This block carries one pole of a 630 A, 1,000 V knife disconnector. Each switch has three identical blocks at 80 mm pitch with 20 mm spacers between them: 9,000 a year.

Measure from the shaft axis and the pole's centre plane.

- Two copper terminals, 50 mm wide, backs 24 mm in front. M5 screws sit 18 mm either side, 32 and 60 mm above and below. At 46 mm a tongue's end, 39 x 6.5 mm, stands 1 mm out of each back. Tightening the M16 busbar bolts must not twist the terminals.
- M5 tie rods 83 mm above and below, 1 mm behind and 11 mm in front.
- A 12 mm shaft. The middle block holds its 14 x 10 mm bush; allow 4 kN there.
- A 24 mm crank hub, fitted from behind, reaches 3.7 mm into one side.

Shaft and rods are earthed: 8 mm clearance, 14 mm creepage. Air is -60 to +40 °C; the copper runs hot.

One tool has to serve all three poles, so every block gets the bush seat and both side recesses, used or not. BMC, pressed hot over eight blind brass inserts, does not soften beside hot copper.

The 80 mm pitch less the spacer gives 60 mm width. Side cores hollow the block to a 10 mm web, with 7 mm of wall in front and 4 mm behind. Ribs 13 mm wide leave 2.5 mm above and below each 8 mm insert. If the bush took the whole 4 kN, its seat would see 4,000 / (14 x 10) = 29 MPa.

The recess has a 14 mm radius, 2 mm more than the hub, and opens to the rear so that the crank can slide in. Rims 2 mm high stand 0.2 mm off the terminals' edges and stop them twisting. Pockets 2 mm deep clear the tongues' ends. The rod holes narrow from 6.1 mm at the faces to about 5.5 mm inside, so the cores draw.

CAD program (CadQuery, mm):

```python
"""Pole block.

The origin is on the shaft axis, in the pole's centre plane: x to the right, y up, z to the front.
SHAFT_U and TIE_U count forward from the mounting plane, 32 behind the shaft axis.
"""

from math import radians, tan
import cadquery as cq

SIDES = (-1, 1)
DRAFT = 0.6
SHAFT_U = 32
BLOCK_W, BLOCK_H, BLOCK_D = 60, 190, 48
SEAT_H, END_D = 150, 42  # the raised middle of a block, and the depth of its ends
RIM_X, RIM_W, RIM_H = 27.2, 4, 2  # a terminal lies between two rims
WEB, WALL, FRONT_WALL, RECESS_R = 10, 4, 7, 14
INSERT_D, INSERT_L, RIB_W, RIB_D = 8, 12, 13, 15  # blind brass nuts, moulded into ribs
BUSH_SEAT = 14.06
TIE_U = 37
TIE_V = 83
TIE_SPAN = 12
TIE_HOLE = 5.5
TERMINAL_W = 50
TONGUE_V = 46
TONGUE_T = 5
TENON, TENON_HEAD = 39, 1
MORTISE_L = TENON + 0.3
SCREW_X, SCREWS_V = 18, (TONGUE_V - 14, TONGUE_V + 14)
SCREWS = [(s * SCREW_X, v) for s in SIDES for v in SCREWS_V]
TIES = [(TIE_U + t * TIE_SPAN / 2, s * TIE_V) for s in SIDES for t in SIDES]


def rounded_rects(points, width, height, radius):
    return cq.Sketch().push(points).rect(width, height).reset().vertices().fillet(radius)


def side_plane(x):
    """A plane that looks into the block from its right side."""
    return cq.Plane(origin=(x, 0, 0), xDir=(0, 0, 1), normal=(-1, 0, 0))


def block_pockets():
    """The hollows in the right side of a pole block."""
    face = side_plane(BLOCK_W / 2)
    mouths = (
        cq.Sketch()
        .push([((WALL - FRONT_WALL) / 2, 0)])
        .rect(BLOCK_D - WALL - FRONT_WALL, SEAT_H - 2 * WALL)
        .reset()
        .push([(-BLOCK_D / 2, 0)])
        .slot(BLOCK_D, 2 * (RECESS_R + WALL), mode="s")
        .reset()
        .vertices("<X or >X")
        .fillet(2)
        .reset()
        .push([(-BLOCK_D / 2, 0)])
        .slot(BLOCK_D, 2 * RECESS_R)
        .reset()
    )
    pockets = cq.Workplane(face).placeSketch(mouths).extrude((BLOCK_W - WEB) / 2, taper=1)
    rib_points = [(BLOCK_D / 2, s * y) for s in SIDES for y in SCREWS_V]
    ribs = (
        cq.Workplane(side_plane(TERMINAL_W / 2))
        .placeSketch(rounded_rects(rib_points, 2 * RIB_D, RIB_W, 2))
        .extrude(TERMINAL_W / 2, taper=-1)
    )
    bush = cq.Workplane(face).circle(BUSH_SEAT / 2).extrude(BLOCK_W / 2)
    ties = (
        cq.Workplane(face)
        .pushPoints([(u - SHAFT_U, v) for u, v in TIES])
        .circle(TIE_HOLE / 2 + 0.3)
        .extrude(BLOCK_W / 2, taper=DRAFT)
    )
    return pockets.cut(ribs).union(bush).union(ties)


def block_body(height, depth):
    edge = height / 2 - depth / 2 * tan(radians(1))
    half = [(edge, -depth / 2), (height / 2, 0), (edge, depth / 2)]
    points = half + [(-x, y) for x, y in reversed(half)]
    profile = cq.Sketch().polygon(points + points[:1]).vertices("<Y or >Y").fillet(1)
    return cq.Workplane("YZ").placeSketch(profile).extrude(BLOCK_W / 2, both=True)


def block_moulding():
    block = block_body(BLOCK_H, END_D).union(block_body(SEAT_H, BLOCK_D))
    pockets = block_pockets()
    block = block.cut(pockets).cut(pockets.mirror("YZ"))
    rims = (
        cq.Workplane("XY", origin=(0, 0, BLOCK_D / 2))
        .placeSketch(rounded_rects([(s * RIM_X, 0) for s in SIDES], RIM_W, SEAT_H - RIM_W, 1))
        .extrude(RIM_H, taper=5)
    )
    # room for the tongues' tenons
    mortises = (
        cq.Workplane(cq.Plane(origin=(0, 0, BLOCK_D / 2), xDir=(1, 0, 0), normal=(0, 0, -1)))
        .placeSketch(
            rounded_rects([(0, s * TONGUE_V) for s in SIDES], 2 * TONGUE_T, MORTISE_L + 3, 3)
        )
        .extrude(2 * TENON_HEAD, taper=5)
    )
    return block.union(rims).cut(mortises)


def make_plate_nut():
    # its knurl is drawn plain
    groove = (
        cq.Workplane("XY", origin=(0, 0, -INSERT_L / 2 - 1))
        .circle(INSERT_D)
        .circle((INSERT_D - 1) / 2)
        .extrude(2)
    )
    return (
        cq.Workplane("XY", origin=(0, 0, -INSERT_L))
        .circle(INSERT_D / 2)
        .extrude(INSERT_L)
        .faces("<Z")
        .edges()
        .fillet(1)
        .cut(groove)
    )


block = block_moulding()
plate_nut = make_plate_nut()
for s in SIDES:
    for x, y in SCREWS:
        block = block.cut(plate_nut.translate((x, s * y, BLOCK_D / 2)))

result = block
```
